A drone's compass stands on a thin mast, away from the power leads. This part joins the mast to the top plate. Datum: mast axis, z = 0 on the plate's upper face, +y forward.

- The plate is 1.6 mm thick. It has a 3.4 mm hole on the axis and a 2.6 mm hole at y = 4.1 mm.
- An M3 x 8 screw comes up through the axis hole and enters 6.4 mm.
- A 2.5 x 6 mm dowel may reach 1.5 mm below z = 0.
- The mast is a carbon rod, 3.96 mm in diameter, bonded in with its lower end at z = 8 mm.
- The compass's heading must not shift when the screw is tightened or the mast is knocked.
- It holds about 25 g, some 85 mm above the plate, through vibration and hard landings.
- No magnetic material, apart from the screw and the dowel.
- 1,000 a year.

One screw on the axis holds the foot but can't stop it turning, and a turned mast means a wrong heading. So a dowel 4.1 mm ahead of the axis clocks it in the plate. Its hole is reamed to 2.48 mm for a press fit and is 5 mm deep; the dowel goes in 4.5 mm and stands out 1.5 mm.

The dowel alone doesn't hold the heading. The dowel has 0.05 mm of play each way in the plate's 2.6 mm hole, and the screw 0.2 mm in its 3.4 mm hole, so the foot could still turn by 0.25 / 4.1, or 3.5°, each way. A second dowel, as far behind the axis, would still leave 0.05 / 4.1, or 0.7°. So the foot is also bonded to the plate: both faces are roughened, and epoxy goes under the whole foot before the screw is tightened. The rod is bonded in only when that has cured, with the compass set straight ahead, so the play no longer matters. Even at 5 MPa the epoxy withstands 2.7 N m, against about 1 N m from tightening an M3 screw and 0.7 N m from a 30 N knock on the rim of a 48 mm compass.

The rest is round, so it is turned from aluminium, which is not magnetic. The base is 13 mm across. That leaves over 1 mm of metal on both sides of the dowel and gives the mast a broad face to stand on. The wide band is 9 mm high, and above it the foot tapers to 7 mm at z = 17 mm.

The rod sits in a 4 mm socket, 9 mm deep, with 0.04 mm of play for glue and 1.5 mm of wall at the mouth. Below it the M3 thread runs through the lower 8 mm, so the screw ends 1.6 mm short of the rod. A small chamfer leads the rod in.

CAD program (CadQuery, mm):

```python
"""Mast foot. Its underside is bonded to the top plate."""

import cadquery as cq

LEAD_IN = 0.3
ROD_D = 4
FOOT_D, FOOT_TOP_D, FOOT_H, FOOT_BAND, FOOT_SOCKET = 13, 7, 17, 9, 9
DOWEL = (2.5, 6)
FOOT_DOWEL = (0, 4.1)
DOWEL_TIGHT = DOWEL[0] - 0.02
DOWEL_OUT = 1.5


r, bore, c = FOOT_D / 2, ROD_D / 2, LEAD_IN
foot = (
    cq.Workplane("XZ")
    .polyline([
        (1.5, 0),
        (r, 0),
        (r, FOOT_BAND),
        (FOOT_TOP_D / 2, FOOT_H),
        (bore + c, FOOT_H),
        (bore, FOOT_H - c),
        (bore, FOOT_H - FOOT_SOCKET),
        (1.5, FOOT_H - FOOT_SOCKET),
    ])
    .close()
    .revolve(360, (0, 0, 0), (0, 1, 0))
)
dowel_hole = (
    cq.Workplane("XY")
    .pushPoints([FOOT_DOWEL])
    .circle(DOWEL_TIGHT / 2)
    .extrude(DOWEL[1] - DOWEL_OUT + 0.5)
)

result = foot.cut(dowel_hole)
```
